- Side wall of an insulated box in a laboratory chiller. The box holds a plate heat exchanger at about -40 °C. The cabinet air outside is moist and about 35 °C warm.
- Datum: the lower corner where this wall's inner face meets the box's rear wall. The floor pan lies at 0, the lid's underside 240.9 mm up, and the box's front face 171 mm forward.
- Three lines cross the wall squarely, all 27 mm forward of the datum: a 7.94 mm tube 35.9 mm up, a 15.88 mm tube 207.9 mm up and a 1.6 mm capillary 232.8 mm up.
- Outside, the tubes' own insulation begins 19 to 20 mm from the inner face.
- The lines are brazed and leak tested before this wall goes in. A compressor stands close in front of the box by then, so the wall has to slide in forward from the rear.
- Two things lie across that way: a 6.35 mm liquid line, also brazed in by then, which runs squarely to the wall 39 mm behind the datum and 35.9 mm up, and the pan's rim, 12.3 mm high and about 30 mm behind the datum.
- 150 a year.

The wall has to close round three lines that can no longer be parted. I cut it flat from closed-cell foam sheet, which keeps moist air from reaching the cold metal.

- **Thickness:** 19 mm fills the space up to the tubes' own insulation. At 0.04 W/m K the wall leaks 0.04 x 0.041 x 75 / 0.019 = 6.5 W.
- **Slits:** a 0.3 mm slit runs from each hole to the front edge. The rear edge is only 27 mm from the holes, but the wall slides forward, so its front edge meets the lines first. The slits are therefore 144 mm long. They spring shut behind the lines and are cemented. As drawn, though, the wall can't be slid home: its lower front corner strikes the pan's rim about 201 mm short. Even without the rim, the liquid line behind the box would run into the lowest slit and stop at its hole, with the wall 66 mm short. Before the wall is made, that slit must also run through the 27 mm from the hole to the rear edge. This parts off a strip 35.9 mm high, which goes in first, on its flat between the pan's rim and the line; the rest follows above it, and the joint is cemented.
- **Holes:** 7.94 and 1.6 mm fit their lines without a gap. The large one is 15.5 mm for a 15.88 mm tube, so the foam grips it.
- **Outline:** a plain 171 x 240.9 mm rectangle that butts against the rear wall, the pan and the lid.

CAD program (OpenSCAD, mm):

```openscad
// Coil box left. x runs forward, y up and z out of the box.
// The datum, the inner face's lower rear corner, lies at x = -299, y = 37.1, z = 0.

$fn = 96;

eps = 0.01;
SIDES = [-1, 1];
TUBE = 25.4;
PAD_T = 2;
CASTER_T = 8;
BASE_Z = PAD_T + CASTER_T;
FLOOR_Z = BASE_Z + TUBE;
FOAM_T = 19;
COLD_X = [-261, -128];
COIL_BOX_X = [-318, COLD_X[1]];
COIL_BOX_TOP = 278;
COLD_PAN_T = 1.7;
COLD_FLOOR = FLOOR_Z + COLD_PAN_T;
SLIT = 0.3;
INTERSTAGE_Z = [for (s = SIDES) 159 + s * 86];
VALVE_X = -272;
BULB_D = 12;
BULB_LEAD_D = 1.6;
GAS_TUBE = [7.94, 0.8, 16];
STUB_TUBE = [15.88, 1.5, 32];
TAIL_TUBE = [GAS_TUBE[0], 0.75, 16];
BULB_Z = INTERSTAGE_Z[1] + (STUB_TUBE[0] + BULB_D) / 2;
BULB_LEAD_Z = BULB_Z + 11;

// x runs across the wall; each entry of holes is a diameter and its places.
// Slits from the holes to the high x edge let it go round brazed lines, and are cemented shut.
module foam_wall(across, heights, holes) {
    linear_extrude(FOAM_T)
        difference() {
            translate([across[0], heights[0]])
                square([across[1] - across[0], heights[1] - heights[0]]);
            for (hole = holes, place = hole[1])
                translate(place) {
                    circle(d = hole[0]);
                    translate([0, -SLIT / 2])
                        square([across[1] - place[0] + eps, SLIT]);
                }
        }
}

holes = [
    [TAIL_TUBE[0], [[VALVE_X, INTERSTAGE_Z[0]]]],
    [BULB_LEAD_D, [[VALVE_X, BULB_LEAD_Z]]],
    [15.5, [[VALVE_X, INTERSTAGE_Z[1]]]]
];

foam_wall([COIL_BOX_X[0] + FOAM_T, COIL_BOX_X[1]], [COLD_FLOOR, COIL_BOX_TOP], holes);
```
